Staff start and stop a cleaning robot at a panel in its plastic lid. Design the panel that carries the controls.

- Controls: a touch screen with a flat frame of 264 × 174 mm, bonded from below; a beacon, an emergency stop with a 50 mm ring, and two switches, all for 22 mm panel holes, with nuts 30 mm across corners.
- Lid, measured from the screen's centre: an opening up to 168 mm to each side, and from 99 mm behind to 163 mm ahead.
- Round the opening lies a flat ledge, 3.5 mm below the lid's top. Its recess reaches 184 mm to each side, 146 mm behind and 188 mm ahead.
- M5 threads in the ledge: 126 mm out and 132 mm ahead, and 90 mm out and 117 mm behind, on both sides.
- Wet cloths and spilt water must not reach the wiring.
- A fist hits the stop with 100 N.
- 600 a year.

The panel is flat and has only holes, so it is routed from 5 mm ABS sheet, with no mould to pay for. A change of screen then costs only a new cutting path.

The window is 252 × 162 mm, which leaves 6 mm all round to bond the screen's frame. The stop and the switches stand in a row to the right. The stop is 152 mm out, so its nut just clears the opening's edge at 168 mm, and a blow lands 16 mm from firm support. The beacon stands ahead of the screen, on the centre line.

On the ledge the panel stands 1.5 mm proud, and a 1.5 mm chamfer takes that edge away. A groove underneath, 4 mm wide and 2 mm deep, follows the opening and holds a sponge seal. The screw heads sink into 12 mm counterbores. Holes of 22.3 mm take the controls.

The model, in CadQuery:

```python
"""Console. x is to the right, y ahead, z up from its underside; the origin lies 51 ahead of the screen's centre."""

import math
import cadquery as cq

CLEAR = {3: 3.4, 4: 4.5, 5: 5.5, 6: 6.6, 8: 9, 10: 11, 12: 13}  # clearance holes
CONSOLE = [(62, 133, 300), (170, 103, 42), (184, -30, 900), (172, -176, 46), (66, -193, 500)]
CONSOLE_T = 5
CONSOLE_SCREWS = [(126, 81), (90, -168)]
CONSOLE_HOLE = [(60, 112, 20), (100, 52, 20), (168, 26, 14), (167, -126, 14), (128, -150, 12)]
CONSOLE_BORE, EDGE_BREAK, PANEL_HOLE = 12, 1.5, 22.3  # IEC 60947-5-1 panel hole
SCREEN_Y, SCREEN = -51, (252, 162)
BEACON_AT = (0, 80)
STOP_AT = (152, 4)
SWITCHES = [(151, -69), (151, -112)]
GASKET, GROOVE = (2, 6, 3), 2  # a sponge strip round the console's opening: from, to, high; and the depth of its groove


def whole(half):
    """Both halves of a plan."""
    return [*half, *[(-p[0], *p[1:]) for p in half[::-1] if p[0]]]


def outline(corners):
    """A closed wire through corners (u, v, radius)."""
    points = [cq.Vector(u, v) for u, v, _ in corners]
    plan = cq.Workplane("XY")
    for k, (_, _, r) in enumerate(corners):
        tip = points[k]
        come, go = (tip - points[k - 1]).normalized(), (points[(k + 1) % len(points)] - tip).normalized()
        turn = come.getAngle(go)
        leg = r * math.tan(turn / 2)
        start, end = tip - come * leg, tip + go * leg
        middle = tip + (go - come).normalized() * (r / math.cos(turn / 2) - r)
        plan = plan.lineTo(start.x, start.y) if k else plan.moveTo(start.x, start.y)
        plan = plan.threePointArc((middle.x, middle.y), (end.x, end.y))
    return plan.close()


def gasket_ring(high):
    inner, outer = (outline(whole(CONSOLE_HOLE)).offset2D(grow).extrude(high) for grow in GASKET[:2])
    return outer.cut(inner)


screen = cq.Workplane("XY").center(0, SCREEN_Y).rect(*SCREEN).extrude(CONSOLE_T).edges("|Z").fillet(10)

console = (
    outline(whole(CONSOLE))
    .extrude(CONSOLE_T)
    .cut(screen)
    .faces(">Z")
    .edges()
    .chamfer(EDGE_BREAK)
    .faces(">Z")
    .workplane(origin=(0, 0, 0))
    .pushPoints([BEACON_AT, STOP_AT, *SWITCHES])
    .hole(PANEL_HOLE)
    .faces(">Z")
    .workplane(origin=(0, 0, 0))
    .pushPoints(whole(CONSOLE_SCREWS))
    .cboreHole(CLEAR[5], CONSOLE_BORE, CONSOLE_T / 2)
    .cut(gasket_ring(GROOVE))
)

result = console
```
